One part is to carry 16 A from a screw terminal to the upper cap of a 10x38 fuse, and grip that cap as it swings in from the front. The datum is the point where the terminal screw's axis meets this part's front face. The cap is 10.3 mm across and 10 mm long, with its middle 9.9 forward and 20.7 below, and the fuse leans back 7 degrees at the top. An M5 screw pushes on the datum face with about 2,500 N, and the wire is clamped behind. The clamp's frame is 8.2 mm wide inside and 7 mm long, centred on the screw. A housing wall from 3.75 to 5.2 above has a slot 5.7 mm wide to locate the part, and the space ends at 6.8 above. Side room is 7.1 mm from the middle plane. It must also take a U-shaped backing spring of 0.5 mm stainless steel, 5 mm wide, which embraces the clip from behind and presses its jaws inward. Make 300,000 a year.

Good conduction and a lasting spring grip are both needed, which points to age-hardened CuCr1Zr. It is blanked and formed from 0.8 mm strip, then silvered for low contact resistance. Bends have an inside radius of 1.6 mm, twice the thickness.

The tail is 7 mm wide, so 16 A gives 16/5.6 = 2.9 A/mm². Beyond the clamp it is notched to 5.4 mm, and the housing wall sits in the notches and stops it moving lengthwise. No load current passes there. A 7 degree bend turns the tail into the clip's base, parallel to the leaning fuse.

Two jaws, 5.6 mm wide, flare to about 11.5 mm at the mouth to guide the cap. Their rounded knees stand about 10.1 mm apart, so each gives 0.08 mm. The clip's base bends with them, so the copper alone presses with only about 4 N, and the steel backing spring raises this to roughly 7 N. That is little margin for an undersized cap, and contact heating must be tested.

The model, in build123d:

```python
"""Upper contact. Forward is -Y and up is +Z; the brief's datum is at (0, -18.2, 32)."""

from math import radians, tan
from build123d import *

SIDE = Plane((0, 0, 0), x_dir=(0, -1, 0), z_dir=(-1, 0, 0))
LEFT, RIGHT = BOTH = (-1, 1)
SHOULDER = 37.2
TAIL, TAIL_WIDE, TAIL_END, TAIL_NECK, TAIL_NOTCH = 17.4, 7, 38.6, 5.4, (35.5, 37.4)
CONTACT_T, CONTACT_R = 0.8, 1.6
FUSE_CAP = 10.3
LEAN = 7  # degrees that the fuse leans back at the top
UPPER_CLIP = (19.5, 12.1, 90 + LEAN, 9, 0.15)  # forward and up from the origin, tilt, reach to the cap, each jaw's grip before its knee is rounded
CLIP_WIDE, JAW_ROOT, JAW_RAMP, JAW_TIP, JAW_FLARE = 5.6, 5.95, 3.2, 6.15, 1.8


def shape(corners):
    """A face from its corners; a third number rounds that corner."""
    with BuildSketch() as sketch:
        with BuildLine():
            Polyline([c[:2] for c in corners], close=True)
        make_face()
        for c in corners:
            if len(c) == 3:
                fillet(sketch.vertices().sort_by_distance((*c[:2], 0))[0], c[2])
    return sketch.sketch


def panel(a0, a1, b0, b1):
    return shape([(a0, b0), (a1, b0), (a1, b1), (a0, b1)])


def both_legs(leg):
    return [(-x, z) for x, z in reversed(leg)] + leg


def bent(path, thick, radius):
    """The edge view of a strip that is bent along its middle line."""
    with BuildSketch() as sketch:
        with BuildLine():
            FilletPolyline(path, radius=radius + thick / 2)
        trace(line_width=thick)
    return sketch.sketch


def clip_seat(clip):
    forward, up, tilt = clip[:3]
    return Pos(0, -forward, up) * Rot(-tilt, 0, 0)


def jaw_path(clip):
    """A jaw's middle line: its knee lies along the cap, with a ramp on either side."""
    reach, grip = clip[3:]
    knee = (FUSE_CAP + CONTACT_T) / 2 - grip
    return [(JAW_ROOT, 0), (JAW_ROOT, JAW_RAMP - reach), (knee, -reach), (JAW_TIP, -reach - JAW_FLARE)]


def tail_path(clip, end=TAIL_END):
    """A contact's middle line in the side view, from the middle of the clip to the tail's tip."""
    (forward, up, tilt), tail = clip[:3], TAIL + CONTACT_T / 2
    return [(forward, up), (tail, up - (forward - tail) * tan(radians(tilt))), (tail, end)]


clip = UPPER_CLIP

with BuildPart() as part:
    with BuildSketch(clip_seat(clip) * Plane.XZ.location):
        add(bent(both_legs(jaw_path(clip)), CONTACT_T, CONTACT_R))
    extrude(amount=CLIP_WIDE / 2, both=True)
    with BuildSketch(SIDE):
        add(bent(tail_path(clip), CONTACT_T, CONTACT_R))
    extrude(amount=TAIL_WIDE / 2, both=True)
    with BuildSketch(Plane.XZ):
        add([panel(side * TAIL_NECK / 2, side * TAIL_WIDE, *TAIL_NOTCH) for side in BOTH])
    extrude(amount=SHOULDER, mode=Mode.SUBTRACT)

result = part.part
```
